Body of a pressure regulator for pure, partly toxic gas; 1,000 a year. Design pressure is 10 bar, and the line is also pumped to vacuum.

Datum: centre of the underside.
- Ports below at x = −10 (in) and 10 (out): counterbore 7.8 x 1, bead 5.8 across and 0.2 high, bore up to 4.6.
- M4 x 12 bolts, heads 7 across, at (±10, ±10.9). They pass a 0.3 strip and need 5 mm of thread beyond. They lift out under the bonnet.
- Bonnet: M26 x 0.75 inside, from z = 29.7 to 39.8.
- It clamps a 24.8 foil diaphragm at z = 39, which must seal to the room.
- Plastic seat: foot 7.06 x 1.3, underside at 35, 6.2 across above the foot.
- Poppet below the seat: guide 5.9 across, on a 5.4 spring whose lower end is at 24.
- Passages 3 or wider.
- Footprint 28.6 square.

The gas calls for 316L, electropolished. The neck, thread and pocket are turned on square bar; ports and passages are then milled and drilled.

The flange is 6.5 thick, which leaves the bolts 5.2 mm of thread. The neck is only 20 across, 1.3 clear of the bolt heads, so the bolts can rise beside it.

Gas enters by a slanted 3.5 hole and a central 4 mm one, whose shoulder in the 6 mm pocket carries the spring. It leaves the 23 mm chamber by a 3 mm riser at x = 7, with 2.5 of wall to the pocket and 1.5 to the outside. The slanted outlet hole starts on a 3.5 spot face.

The foil seals on a rim only 0.45 wide, which concentrates the bonnet's force. The seat's recess is 1.5 deep, and its edge is staked 0.2 over the foot. Gas gets under the whole 7 mm foot, so ten bar (38.5 N) and the spring (6 N) push up there with about 44 N.

The part in FreeCAD (millimetres):

```python
"""Regulator body. The diaphragm seals on its narrow rim."""

import FreeCAD as App
import Part
from FreeCAD import Vector
from math import radians, tan

UP = Vector(0, 0, 1)
DOWN = Vector(0, 0, -1)
PITCHES = {3: 0.5, 4: 0.7, 5: 0.8, 12: 1.75, 26: 0.75}  # every other thread has the fine pitch
FINE = 1
EDGE = 0.3
DRILL_ANGLE = 140
WIDTH = 28.6
FLANGE_T = 6.5
PORT_X = 10
BOLT_Y = 10.9
BOLT_HOLE = 4.5
SEAL_D, SEAL_DEPTH, PORT_D, PORT_DEPTH = 7.8, 1, 4.6, 2
BEAD_D, BEAD_W, BEAD_H, BEAD_FLANK = 5.8, 0.2, 0.2, 0.6  # the W-seal bead on each port's floor; its burnishing to 300 HV is left out
PASSAGE, SLANT_D, SIDE_PASSAGE, SLANT_Z, SPOT_DEPTH = 4, 3.5, 3, 1.3, 2
MEET_Z = 16
FLOOR = -9.5
SEAT_D = 7
SEAT_Z = -11
STAKE = 0.2
CAN_THREAD = 26
REG_NECK = 20
REG_HEAD_Z, REG_H, REG_CHAMBER, RIM_D, RIM_H, REG_SEAT_Z, POCKET_D, POCKET_Z, RISER_X, RISER_Z = 30.5, 39, 23, 24.2, 0.3, 35, 6, 24, 7, 6
REG_FLOOR = REG_SEAT_Z + FLOOR - SEAT_Z


def pitch(d):
    return PITCHES.get(d, FINE)


def point(d):
    """Height of a drill's point."""
    return d / 2 / tan(radians(DRILL_ANGLE / 2))


# Each bore is (at, way, d, depth, kind).
def port(x):
    """A W-seal port: counterbore with its bead, and bore."""
    at = Vector(x, 0, 0)
    return [(at, UP, SEAL_D, SEAL_DEPTH, "seal"), (at, UP, PORT_D, PORT_DEPTH, "drill")]


def pair(x, z, way, d, depth):
    return [(Vector(x, s * BOLT_Y, z), way, d, depth, "drill") for s in (-1, 1)]


def slant(x, to_x, to_z, d=SLANT_D):
    """A passage drilled aslant from the floor of a port to a little past where it meets the next."""
    run = Vector(to_x - x, 0, to_z - SLANT_Z)
    depth = run.Length + d / 4
    return Vector(x, 0, SLANT_Z), run.normalize(), d, depth, "drill"


def spotted(passage):
    """A slanted passage, and the spot face in the port's floor on which its drill starts square."""
    at, way = passage[:2]
    return [(at, way, SLANT_D, SPOT_DEPTH, "flat"), passage]


FLANGE_HOLES = [h for x in (-PORT_X, PORT_X) for h in port(x) + pair(x, 0, UP, BOLT_HOLE, FLANGE_T + 0.3)]
REGULATOR_HOLES = [slant(-PORT_X, 0, MEET_Z), (Vector(0, 0, REG_H), DOWN, PASSAGE, REG_H - MEET_Z + 1, "drill"),
                   *spotted(slant(PORT_X, RISER_X, RISER_Z, SIDE_PASSAGE)),
                   (Vector(RISER_X, 0, REG_H), DOWN, SIDE_PASSAGE, REG_H - RISER_Z, "drill")]


def revolved(points):
    """Revolves a section of (radius, height) points about Z."""
    corners = [Vector(r, 0, h) for r, h in points]
    face = Part.Face(Part.makePolygon(corners + corners[:1]))
    return face.revolve(Vector(0, 0, 0), Vector(0, 0, 1), 360)


def bead(top):
    """The section of a port's bead, from its outer edge down its flank into the bore."""
    r = BEAD_D / 2
    return [(r, top), (r - BEAD_W, top), (r - BEAD_W - BEAD_FLANK, top + BEAD_FLANK)]


def holes(body, bores):
    """Cuts holes into the body."""
    for at, way, d, depth, kind in bores:
        floor = [(d / 2, depth), (0, depth + (kind == "drill") * point(d))]
        if kind == "seal":
            floor = [(d / 2, depth), (BEAD_D / 2, depth), *bead(depth - BEAD_H), (0, depth - BEAD_H + BEAD_FLANK)]
        back = 0 if way in (UP, DOWN) else d / 2  # a slanted drill enters through the counterbore
        tool = revolved([(0, -back), (d / 2, -back), *floor])
        # the turn by 50 keeps the tool's seam away from where the passages meet
        tool.Placement = App.Placement(at, App.Rotation(UP, way) * App.Rotation(UP, 50))
        body = body.cut(tool)
    return body


def turned(z, outside, inside, edge=EDGE):
    """Revolves steps of (diameter, top[, chamfer]) that rise from z, and chamfers their outer corners."""
    def corners(steps):
        tops = [z] + [s[1] for s in steps]
        return [(Vector(d / 2, h, 0), c[0] if c else edge) for (d, top, *c), low in zip(steps, tops) for h in (low, top)]

    ring = corners(outside) + corners(inside)[::-1]
    points = []
    for (a, _), (b, size), (c, _) in zip(ring[-1:] + ring, ring, ring[1:] + ring):
        if b.x > 0 and size and (b - a).cross(c - b).z > 0:
            size = min(size, 0.45 * (a - b).Length, 0.45 * (c - b).Length)
            points += [b + (a - b).normalize() * size, b + (c - b).normalize() * size]
        else:
            points.append(b)
    return revolved([(v.x, v.y) for v in points])


def male(d, top):
    """A threaded step, chamfered to its root."""
    return d, top, 0.6 * pitch(d)


def flange():
    return Part.makeBox(WIDTH, WIDTH, FLANGE_T, Vector(-WIDTH / 2, -WIDTH / 2, 0))


def stake(body, floor):
    """A ring punch has driven the edge of the seat's recess in over the seat's foot."""
    r = SEAT_D / 2
    lip = revolved([(r - STAKE, floor - STAKE), (r + STAKE, floor - STAKE), (r + STAKE, floor), (r - STAKE, floor)])
    dent = revolved([(r + STAKE / 2, floor), (r + 1.5 * STAKE, floor - STAKE), (r + 2.5 * STAKE, floor)])
    return body.fuse(lip).removeSplitter().cut(dent)


staked = True

body = flange().fuse(
    turned(0, [(REG_NECK, REG_HEAD_Z), male(CAN_THREAD, REG_H - RIM_H), (RIM_D, REG_H, 0)],
           [(0, POCKET_Z), (POCKET_D, REG_SEAT_Z, 0), (SEAT_D, REG_FLOOR, 0), (REG_CHAMBER, REG_H, 0.15)])
).removeSplitter()
body = holes(body, FLANGE_HOLES + REGULATOR_HOLES)
if staked:
    body = stake(body, REG_FLOOR)

result = body.removeSplitter()
Part.show(result)
```
